A battery's terminal block is screwed to the floor of an open well, above a dry room full of electronics. Something has to seal the joint between them. Datum: middle of the floor's slot.

- Floor: flat, with a slot 33 x 8.4, corners 1.5, for three terminal tails.
- Block: flat underside 62 x 15, corners 3.
- Two 2.9 mm screws at x = ±25 pull the block down; the finished gap is 1.3.
- Rain may run into the well but drains away.
- Both faces are moulded plastic and may be slightly uneven.
- 60,000 a year.

Two small screws on thin plastic can't press solid rubber evenly, so the gasket is soft closed-cell foam. It is 2 mm thick and should go down to 1.3 mm, a squeeze of 35%, which takes up uneven faces.

It covers the block's whole underside, 62 x 15 mm. Its slot matches the floor's, so the tails pass freely. That leaves a sealing band 3.3 mm wide along the slot, the narrowest way in for water.

The wider ends have a 6.6 mm hole each. A stop pad under the block passes through it, with the screw in its middle, and the two pads also keep the gasket from shifting. A flat shape like this is cut from sheet with a steel-rule die.

The pads are there to stop the screws at 1.3 mm. Between a flat floor and a flat block only the foam would resist, and at that squeeze it pushes back with only some 30 N (about 0.05 MPa on 580 mm²), while one such screw can pull with hundreds, so they would crush it well past 35%. The block in the brief is still flat, so before it is made it needs a pad 1.3 mm high and 6.2 mm across under each screw hole, to land on the floor, with the screw hole running on through it. The gasket's holes clear the pads by 0.2 mm all round, and leave 5.2 mm of foam between each hole and the slot. Only 2.7 mm is left between each hole and the gasket's end, but water that gets past it still has those 5.2 mm to cross. The model below is of the gasket alone, without the block or its pads.

The part in FreeCAD (millimetres):

```python
"""Terminal gasket."""

import FreeCAD as App
import Part
from FreeCAD import Vector


def pairs(*spots):
    """Each spot and its twin on the other side."""
    return [(side * x, y) for x, y in spots for side in (1, -1)]


PAD_D, PAD_PLAY = 6.2, 0.4  # the block's stop pads land on the floor through the gasket's holes
FOAM_T = 2
TERMINAL_PLAN = (62, 15, 3)  # width, length, corner radius
TERMINAL_SLOT = (33, 8.4, 1.5)
TERMINAL_EARS = pairs((25, 0))


def slab(plan, z0, z1):
    width, length, r = plan
    box = Part.makeBox(width, length, z1 - z0, Vector(-width / 2, -length / 2, z0))
    corners = [e for e in box.Edges if e.BoundBox.ZLength > (z1 - z0) / 2]
    return box.makeFillet(r, corners)


def bore(d, z0, z1, at=(0, 0)):
    """A hole from z0 to z1."""
    return Part.makeCylinder(d / 2, z1 - z0, Vector(at[0], at[1], z0))


gasket = slab(TERMINAL_PLAN, 0, FOAM_T)
gasket = gasket.cut([slab(TERMINAL_SLOT, -1, 3)] + [bore(PAD_D + PAD_PLAY, -1, 3, spot) for spot in TERMINAL_EARS])

result = gasket
Part.show(result)
```
